The lens of a toy quadcopter's camera is tilted by a fingertip, from level to 60° down. You design the holder that turns with it. Datum: the centre of rotation, x along the tilt axis, z along the view.

The housing has two 3.2 mm bearings on the x axis, from 6.2 to 9.25 mm out on the +x side and from 6.2 to 7.1 mm on the −x side. Between them it leaves a radius of 6.4 mm free. A window for the view, 6.7 mm wide, lets through a snout of up to 6 mm; the ends of the window are the stops. A rubber O-ring, 3 mm inside and 1 mm thick, goes on the axis at x = 7.7 and supplies the friction.

The lens module is a 6.5 mm square block, 3.5 mm deep, with a barrel 3.8 mm across that reaches 6.9 mm beyond the block. A ribbon leaves its back. Stray light must stay out, and the lens should not be the first thing to touch the ground. 200,000 a year.

A ball with two stub axles fills the housing's opening at every tilt. At 12 mm across it runs 0.4 mm clear of the housing's wall.

The stubs are 3 mm in diameter and reach 9 mm out, long enough to pass through the O-ring and still lie in the bearings. Their ends are chamfered, so the ring slips on.

A snout just under 6 mm across reaches 9 mm from the centre. It is the finger's grip, it meets the stops, and it stands 0.6 mm beyond the lens barrel, so it takes the scratches.

The back of the ball is cut off flat at z = −2.5. There the module goes into a 6.7 mm square pocket, its barrel in a 4 mm bore, and the ribbon comes straight out. Glue holds it.

The material is black high-impact polystyrene, which keeps stray light out. The mould parts through the axles, and pocket and bore draw along the view, so there are no slides.

The part in CadQuery (millimetres):

```python
"""Camera eye. A ball on two stub axles along x. It looks along +z, and the lens module goes in from behind."""

import math
import cadquery as cq

DRAFT = 1
EYE_D = 12
SNOUT_D = 6
SNOUT_LENGTH = 9
STUB_D = 3
STUB_END = 9
SENSOR = (6.5, 3.5)


def lean(height, angle=DRAFT):
    return abs(height) * math.tan(math.radians(angle))


def post(d, tip, root):
    """A boss or cored hole that is d across at the tip and widens by the draft to the root."""
    return (
        cq.Workplane("XZ")
        .polyline([(0, tip), (d / 2, tip), (d / 2 + lean(root - tip), root), (0, root)])
        .close()
        .revolve(360, (0, 0, 0), (0, 1, 0))
    )


side, deep = SENSOR

stubs = (
    cq.Workplane("YZ")
    .workplane(offset=-STUB_END)
    .circle(STUB_D / 2)
    .extrude(2 * STUB_END)
    .faces("<X or >X")
    .edges()
    .chamfer(0.3)
)
below = cq.Workplane("XY").workplane(offset=-2.5).rect(2 * EYE_D, 2 * EYE_D).extrude(-EYE_D)
pocket = cq.Workplane("XY").workplane(offset=-3).rect(side + 0.2, side + 0.2).extrude(deep - 2 + 3)

eye = (
    cq.Workplane("XY")
    .sphere(EYE_D / 2)
    .rotate((0, 0, 0), (0, 0, 1), 90)
    .union(post(SNOUT_D - 0.05, SNOUT_LENGTH, 2))
    .union(stubs)
    .cut(below)
    .cut(pocket)
    .cut(post(4, SNOUT_LENGTH, 0))
)

result = eye
```
